- One of two covers of a robot gripper, which also carry the pivots of its finger links.
- Datum: z = 0 at the inner face; x = 0 at the gripper's tilt axis; y from its middle. The inner faces are 24 mm apart.
- Body beneath: from x = −22 on, 54 mm wide and widening to 64 mm beyond x = 49, with M2.5 threads at x = 0 and 39, y = ±23.
- Pivots at (63, ±17) and (79, ±7.5): pins 4 mm across and 30 mm long turn in bronze bushes 6 mm across and 4 mm long. The links between are 22 mm high.
- Each outer pivot puts up to 235 N on this plate.
- A nut slides along x and must not turn. Its fin is 5 mm wide and 11 mm long, reaches 1.5 mm past the inner face, and moves from x = 56.4 to 69.2.
- When tilted, everything behind the axis must stay within 28 mm of it.
- Stay within 40 mm of the middle; 6,000 a year.

Pivots and nut guide must lie true to each other, so both are milled into the inner face in one set-up, in 6061 plate 5 mm thick.

The bush seats are blind, 3.1 mm deep. Each bush stands 0.9 mm proud and leaves the link 0.1 mm of play on that side. The closed seat also traps the pin: between two plates there are 30.2 mm for its 30 mm. A bush sees 235 / (4 × 4) = 15 MPa, acceptable for bronze at slow swings.

A slot 5.1 mm wide, 32 mm long and 1.6 mm deep guides the nut's fin. It clears the fin's top by 0.1 mm, and its straight part of 26.9 mm covers the whole travel.

The screw heads are sunk 2.5 mm, flush with the outside. A 1.2 mm chamfer runs round the outer edge; at the tail it brings the corner's swing down to 27.1 mm.

CAD program (CadQuery, mm):

```python
"""Gripper plate."""

import cadquery as cq

CLEARANCE = {2: 2.2, 2.5: 2.7, 3: 3.4, 4: 4.5, 5: 5.5, 6: 6.6}
CAP_HEAD = {2: (3.8, 1.5), 2.5: (4.5, 2), 3: (5.5, 2.5), 4: (7, 3), 5: (8.5, 4), 8: (13, 6)}  # ISO 4762: across, key
PLATE_T = 5
PLATE_EDGE = 1.2
PLATE_HALF = [(-22, 27, 5), (49, 27, 7), (56, 32, 4), (71, 32, 8), (88, 13, 8)]  # x, y, corner radius
PLATE_HOLES = [(x, y) for x in (0, 39) for y in (-23, 23)]
OUTER_PIVOT = (63, 17)
INNER_PIVOT = (79, 7.5)
BUSH_D = 6
BUSH_SEAT = 3.1
FIN_W = 5
GUIDE_SLOT, GUIDE_DEPTH = (32, FIN_W + 0.1), 1.6  # in each plate, for the nut's fins


def mirrored(half):
    return [*half, *((x, -y, *rest) for x, y, *rest in reversed(half))]


def head_room(screw):
    return CAP_HEAD[screw][0] + 0.5


PIVOTS = [(x, side * y) for side in (1, -1) for x, y in (OUTER_PIVOT, INNER_PIVOT)]

corners = mirrored(PLATE_HALF)
plate = cq.Workplane("XY").polyline([c[:2] for c in corners]).close().extrude(PLATE_T)
for x, y, radius in corners:
    plate = plate.edges(cq.selectors.NearestToPointSelector((x, y, PLATE_T / 2))).fillet(radius)
plate = plate.faces(">Z").edges().chamfer(PLATE_EDGE)

bush_seats = cq.Workplane("XY").pushPoints(PIVOTS).circle(BUSH_D / 2).extrude(BUSH_SEAT)
guide_slot = cq.Workplane("XY").center(OUTER_PIVOT[0], 0).slot2D(*GUIDE_SLOT).extrude(GUIDE_DEPTH)

result = (
    plate.cut(bush_seats)
    .cut(guide_slot)
    .faces(">Z")
    .workplane(origin=(0, 0, PLATE_T))
    .pushPoints(PLATE_HOLES)
    .cboreHole(CLEARANCE[2.5], head_room(2.5), PLATE_T / 2)
)
```
